A tracked robot's front bogie swings on two sealed bearings over a fixed shaft. This part closes the outer end of the bogie's barrel.

Measured outward from the barrel's end face, mm:
- Barrel: 84 across, with six M8 threads, 20 deep, on a 67 circle.
- Bearing's outer ring: 47 across, its face at -1; the cap must keep it in.
- Fixed shaft with its retaining ring: reaches 16.2 from the axis, and up to 2.3. The cap swings round it and must not touch it.
- Side force on the bearing: up to 2.9 kN.
- The track's outer edge is at 39; nothing may stand beyond it.
- Mud, stones, hosing down.
- 120 a year.

One turned piece of 6061 both covers the joint and holds the bearing. A spigot, 46.95 across and 1 long, centres it in the bearing's seat and reaches the outer ring. It is bored to 41, so it bears on that ring only and clears the fixed shaft's retaining ring by over 4 all round.

The cap matches the barrel's 84 and is 28 thick, with the 41 bore running up to a closed end of 2. Screw heads on its face reach 36, which stays inside the track's edge.

Six M8 screws share 2.9 kN, under 0.5 kN each. Their holes are 9 and drilled in a jig.

CAD program (CadQuery, mm):

```python
"""Bogie cap."""

import cadquery as cq

CLEAR = {3: 3.4, 4: 4.5, 5: 5.5, 6: 6.6, 8: 9, 10: 11, 12: 13.5}
SLIP = 0.05  # play of a pilot
BARREL_D = (84, 75, 75)
CAP = [(8, 67, 0, 28), (5, 62, 40, 5), (5, 62, 40, 5)]  # screw, its circle, first angle, thickness
B6005 = (25, 47, 12)


def pivot_cap(k):
    screw, circle, _, thick = CAP[k]
    return (
        cq.Workplane("XY")
        .circle(BARREL_D[k] / 2)
        .extrude(thick)
        .edges("%CIRCLE")
        .chamfer(0.3)
        # pilot and its blind bore
        .faces("<Z")
        .workplane()
        .circle((B6005[1] - SLIP) / 2)
        .extrude(1)
        .faces("<Z")
        .workplane()
        .hole(41, thick - 1)
        .faces("<Z")
        .edges()
        .chamfer(0.3)
        # screw holes
        .faces(">Z")
        .workplane()
        .polarArray(circle / 2, 0, 360, 6)
        .hole(CLEAR[screw])
    )


result = pivot_cap(0)
```
